Air in a cell culture chamber is kept moving by this wheel, which draws it through holes in the front of a duct and throws it outward, to be led down the back wall. A 3 W motor drives it through a 6 mm shaft with a flat 2 mm from the axis; measured forward from the shoulder where that flat begins, the chamber's wall is 4 mm behind, the duct's front is 25 mm ahead, and the duct's top is 67 mm above the axis. A 16 mm hub is joined to its front face and clamped by a thumb nut, so that users can remove the wheel for wiping with ethanol; it runs in nearly saturated air, is baked at 180 °C, and 2,000 are needed each year.

One piece of 1 mm stainless 304 makes the whole wheel. It stands the damp and the bake, and without a shroud every face can be wiped. The blank is laser cut, and its blades are turned up in a press.

A 44 mm disc carries six arms, each with an upright blade 26 mm long. The blades start 26 mm from the axis, 4 mm outside the disc, so each bend is free of it and needs no relief cut. They stand 18 mm high, which leaves 7 mm to the duct's front. The wheel sweeps about 105 mm and clears the duct's top by 14 mm.

The centre hole is D-shaped, 6.2 mm across with its flat 2.1 mm from the axis. It takes the drive from the shaft's flat, and it also stops against the shoulder where that flat begins. The wheel therefore returns to the same place after every cleaning. It is passivated after the hub is welded on.

The part in build123d (millimetres):

```python
"""Fan wheel."""

from build123d import *

ON = (Align.CENTER, Align.CENTER, Align.MIN)
CUT = Mode.SUBTRACT
T = 1
FAN_R = 52
BLADES = 6
SHAFT_D = 6
SHAFT_FLAT = 2


def folded(path, t, y0, y1, r=None):
    """A bent strip from y0 to y1. Its metal lies left of the (x, z) path; r is the inside radius."""
    r, points = r or t, [Vector(p) for p in path]
    ways = [(b - a).normalized() for a, b in zip(points, points[1:])]
    lefts = [Vector(-w.Y, w.X) for w in ways]
    others = [p + (a + b) * t / (1 + a.dot(b)) for p, a, b in zip(points, lefts[:1] + lefts, lefts + lefts[-1:])]
    turns = [a.cross(b).Z > 0 for a, b in zip(ways, ways[1:])]
    with BuildPart() as strip:
        with BuildSketch(Plane.XZ.offset(-y1)) as section:
            Polygon(*others[::-1], *points, align=None)
            for corner, other, left in zip(points[1:], others[1:], turns):
                fillet(section.vertices().sort_by_distance(corner)[0], r + t * left)
                fillet(section.vertices().sort_by_distance(other)[0], r + t * (not left))
        extrude(amount=y1 - y0)
    return strip.part


def block(x0, x1, y0, y1, z0, z1, mode=Mode.ADD):
    with Locations((x0, y0, z0)):
        Box(x1 - x0, y1 - y0, z1 - z0, align=Align.MIN, mode=mode)


def rod(d, z0, z1, mode=Mode.ADD):
    with Locations((0, 0, z0)):
        Cylinder(d / 2, z1 - z0, align=ON, mode=mode)


with BuildPart() as wheel:
    rod(44, 0, T)
    with PolarLocations(0, BLADES):
        block(0, FAN_R, -6, 6, 0, T)
        add(Rot(0, 0, 90) * folded([(0, 0), (6 + 2 * T, 0), (6 + 2 * T, 18)], T, -FAN_R, -26))
    with BuildSketch():  # driven by the shaft's flat
        Circle(SHAFT_D / 2 + 0.1)
        split(bisect_by=Plane.YZ.offset(SHAFT_FLAT + 0.1), keep=Keep.BOTTOM)
    extrude(amount=T, mode=CUT)

result = wheel.part
```
